Six of these coils, cast side by side into a flat blade, drive one axis of a precision stage. The motor has no iron in the blade. It must give 120 N continuously at 2.4 A, with two coils in series per phase, and no coil may make more than 15 W.

The blade runs between two rows of magnets with a pole pitch of 32 mm. The coils stand at 42.67 mm, three phases over four poles. Heights are from the circuit board along the blade's root, to which both wire ends are soldered: the magnets reach from 14 to 60 mm, and the blade ends at 67 mm. Insulated copper skins cover both faces, 7.0 mm apart. A temperature sensor 2.6 mm thick must fit between two neighbouring coils.

The casting mould needs something to hold each coil by. The drive runs on 230 V. Yearly need: 216.

Thrust comes from copper in the field, so the coil fills what room the blade gives. It is a flat racetrack, 40 mm wide, 64 mm high and 7 mm thick. The width leaves 2.67 mm to the next coil, just enough for the sensor. The height leaves 3 mm for resin at the blade's tip.

The eye is 12 x 36 mm, and the mould's pins hold the coil by it. It starts 14 mm up, level with the magnets' lower edge, so the lower end turns, which give no thrust, lie outside the field.

Each side is a bundle of 14 x 7 mm. It takes 260 turns of 0.56 mm enamelled copper, which fills 64 of 98 mm². A mean turn is 0.135 m, so the resistance at 20 °C is 260 x 0.135 x 0.07 Ω/m = 2.46 Ω, and 2.4² x 2.46 = 14.2 W. Copper gains 0.39% per kelvin, so the coil passes 15 W at about 35 °C and makes nearly 16 W at 50 °C. It keeps to its limit only if the cooling through the skins holds the copper at 35 °C or less at 2.4 A.

The wire is self-bonding and wound on a split former, so the coil keeps its shape without a bobbin, which would take up room for copper.

Wound plainly from the eye outward, it doesn't fit: the wire's start must cross the lower end turns to reach the board, which adds 0.6 mm to a coil that already fills the 7.0 mm between the skins. So it is wound as two halves side by side, each 3.5 mm thick with 130 turns, both outward from a crossover at the eye, and both ends leave from the outermost turns. The second half is wound the other way round, so that the current circles both alike. Its 18 m of wire wait on a reel that turns with the former. The crossover is a step of the wire within the innermost layer, and the halves are bonded face to face, so together they have the outline of one plain ring, which is what the program builds.

CAD program (FreeCAD, mm):

```python
"""Motor coil, centred on the origin. The circuit board lies at y = -32, the blade's tip toward +y."""

import FreeCAD as App
import Part
from FreeCAD import Vector

BLADE_T = 8.4
SKIN_T = 0.5
SKIN_COAT = 0.2  # its coat of filled epoxy lies on the coils and insulates them
COIL = (40, 64, BLADE_T - 2 * (SKIN_T + SKIN_COAT))
COIL_EYE = (12, 36)
COIL_R = 17


def rounded(u, v, height, radius):
    """A block centred on the origin, with its upright edges rounded."""
    block = Part.makeBox(u, v, height, Vector(-u / 2, -v / 2, -height / 2))
    upright = [e for e in block.Edges if abs(e.CenterOfMass.z) < 1e-6]
    return block.makeFillet(radius, upright)


# Two halves bonded face to face, wound in opposite senses from a crossover at the eye; both wire ends leave from the outermost turns
coil = rounded(*COIL, COIL_R)
eye = rounded(*COIL_EYE, COIL[2], 3)

result = coil.cut(eye)
Part.show(result)
```
